All cables from the control cabinet plug into one lid, which closes the connector box at the robot's base. Centre of the box is zero, mm.

The box measures 220 × 150 with 10 mm corners. It has M6 threads at (±100, ±65) and a foam seal round its mouth. The sockets to be carried:

- motor socket, centred at (0, 32): body 111 × 34, flange 140 × 43, four M4 screws at ±65 and ±16 from its centre;
- tool and data sockets, centred at (30, −36) and (−30, −36): body 29 across, flange 50 square, four M4 on a 56 circle, at 45 degrees.

Their screws reach 4 mm behind the flange. An M8 earth stud goes at (−78, 0) and needs bare metal.

The lid must keep out dust and hose water, and stand the tug of heavy plugs. We build 400 robots a year.

The lid has to stay flat on a foam seal with screws 200 mm and 130 mm apart, while plugs pull on it. A 4 mm sheet of mild steel does that without ribs. It also gives the M4 screws their full 4 mm of thread, nearly six turns, so no nuts are needed inside the box.

The outline repeats the box, 220 × 150 mm with 10 mm corners. Laser cutting makes it and all openings in one set-up: a 112 × 35 mm window, two 30 mm holes, four 6.6 mm holes for the lid screws and an 8.4 mm hole for the earth stud. Only the twelve M4 threads are cut afterwards.

Powder coating protects the steel against coolant. The seat round the earth stud is masked on the inside, so that the lid is earthed through bare metal. The stud's hole opens into the box, and a plain screw head outside doesn't keep hose water out of it, so an M8 bonded seal, 1 mm thick, goes under the head. The usual 9 mm hole would be wider than the seal's 8.7 mm bore and leave the edge of its lip without a seat, so the hole is 8.4 mm. Seal, lid, toothed washer, cable lug and nut take 1 + 4 + 1.2 + 1.5 + 6.8 = 14.5 mm, and a 16 mm screw reaches through them.

The part in FreeCAD (millimetres):

```python
"""Connector panel."""

import math
import FreeCAD as App
import Part
from FreeCAD import Vector

CLEAR = {3: 3.4, 4: 4.5, 5: 5.5, 6: 6.6, 8: 9, 10: 11, 12: 13.5, 16: 17.5, 20: 22, 24: 25}
BOX = (220, 150, 80)
LID = 4
EARTH_STUDS = [(78, 0), (-78, 0)]
EARTH_HOLE = 8.4  # close fit for M8: smaller than the 8.7 bore of the bonded seal under the stud's outer head
LID_SCREWS = [(x, y) for x in (-100, 100) for y in (-65, 65)]
PANEL_SOCKETS = {"Tool socket": ((30, -36), 30), "Data socket": ((-30, -36), 30)}  # place, hole
MOTOR_SOCKET_AT = (0, 32)
MOTOR_SOCKET_HOLE = (112, 35)
MOTOR_SOCKET_SCREWS = [(x, y) for x in (-65, 65) for y in (-16, 16)]


def polar(radius, angle, centre=(0, 0)):
    return centre[0] + radius * math.cos(math.radians(angle)), centre[1] + radius * math.sin(math.radians(angle))


def ring(pattern, centre=(0, 0), phase=0.5):
    """Points of a bolt circle (count, circle, ...), the first one phase of a step from the first axis."""
    count, circle = pattern[:2]
    return [polar(circle / 2, 360 * (k + phase) / count, centre) for k in range(count)]


def shifted(points, by):
    return [(a + by[0], b + by[1]) for a, b in points]


def oblong(length, width, radius, bottom, height, centre=(0, 0)):
    """A block with rounded upright edges."""
    block = Part.makeBox(length, width, height, Vector(centre[0] - length / 2, centre[1] - width / 2, bottom))
    return block.makeFillet(radius, [e for e in block.Edges if e.BoundBox.ZLength > height / 2])


def drilled(places, d):
    """Cutters for holes through the lid."""
    return [Part.makeCylinder(d / 2, LID + 2, Vector(x, y, -1)) for x, y in places]


sockets = PANEL_SOCKETS.values()

lid = oblong(*BOX[:2], 10, 0, LID)
cutters = drilled(LID_SCREWS, CLEAR[6])
cutters += drilled(EARTH_STUDS[1:], EARTH_HOLE)
cutters.append(oblong(*MOTOR_SOCKET_HOLE, 2, -1, LID + 2, MOTOR_SOCKET_AT))
cutters += drilled(shifted(MOTOR_SOCKET_SCREWS, MOTOR_SOCKET_AT), 4)  # M4 threads
for at, hole in sockets:
    cutters += drilled([at], hole)
    cutters += drilled(ring((4, hole + 26), at), 4)  # M4 threads

result = lid.cut(cutters)
Part.show(result)
```
